People hang feed sacks, game and suitcases on this part of a 50 kg balance.

- It takes handles and ropes up to 20 mm thick and can be pushed through sackcloth.
- It hangs in a 10 mm hole in a flat steel strip 2 mm thick, with 4 mm of steel round the hole, and must swing there until the load is plumb. It is fitted once the strip is already in the balance, and must not come off again.
- The case's lower edge, with the scale plate, is 5.5 mm above the centre of that hole.
- Rated load 490 N; 735 N must not bend it for good.
- Used outdoors and in damp barns.
- Yearly number: 50,000.

Bent wire suits this best: 5.6 mm 23MnB4, formed with the eye open, pointed with four facets and zinc plated.

The bowl is bent to a 16.5 mm centre radius, which leaves 27.4 mm inside, so a 20 mm handle goes in and out easily. The tip leans outward by 10 degrees and widens the mouth.

That radius is also the lever of the load. At 735 N the bowl sees 735 × 16.5 / 17.2 = 705 MPa in bending and 30 in tension. Soft wire would open up, so the bowl is hardened to 36 HRC. With 5 mm wire the sum would be about 1,030 MPa, too close to what that hardness bears.

The eye stays soft, because it is pressed shut through the strip. It is 7.4 mm inside, enough for the 4 mm of steel to move in, and its tail closes to about 0.3 mm from the shank. It sees roughly 310 MPa before curvature is counted, so a proof pull has to confirm it.

The model, in CadQuery:

```python
"""Hook."""

from math import copysign, radians
import cadquery as cq

hook_d, hook_tip, hook_shank, hook_tail = 5.6, 38, 46.5, 13.3
bowl_angle, bowl_r, eye_angle, eye_r = 170, 16.5, 210, 6.5
point_angle, point_bevel = 30, 45


def turned(vector, angle):
    turn = cq.Location((0, 0, 0), (0, 0, 1), angle)
    return cq.Vector((turn * cq.Location(vector)).toTuple()[0])


def centre_line(start, heading, moves):
    """Straights and (degrees, radius) bends in the XY plane; positive bends go left."""
    at, way = cq.Vector(start), cq.Vector(heading)
    path = cq.Workplane("XY").moveTo(at.x, at.y)
    for move in moves:
        if isinstance(move, tuple):
            angle, radius = move
            centre = at + turned(way, copysign(90, angle)) * radius
            middle = centre + turned(at - centre, angle / 2)
            at, way = centre + turned(at - centre, angle), turned(way, angle)
            path = path.threePointArc((middle.x, middle.y), (at.x, at.y))
        else:
            at = at + way * move
            path = path.lineTo(at.x, at.y)
    return path.wire()


def bent_rod(d, start, heading, moves):
    path = centre_line(start, heading, moves)
    return cq.Workplane(cq.Plane(origin=start, normal=heading)).circle(d / 2).sweep(path)


def hook_path(eye=eye_angle):
    """From the point, which is the origin, to the end of the eye; an eye that is still open has the longer tail."""
    return (0, 0, 0), (0, -1, 0), [hook_tip, (-bowl_angle, bowl_r), hook_shank, (eye, eye_r), hook_tail + eye_r * radians(eye_angle - eye)]


eye = eye_angle

hook = bent_rod(hook_d, *hook_path(eye))
for side in (1, -1):  # four facets make the point
    for face in (1, -1):
        hook = hook.cut(
            cq.Workplane("XY")
            .box(hook_d, 4 * hook_d, 2 * hook_d)
            .translate((side * hook_d / 2, 0, 0))
            .rotate((0, 0, 0), (0, 1, 0), face * (90 - point_bevel))
            .rotate((0, 0, 0), (0, 0, 1), side * point_angle)
        )

result = hook
```
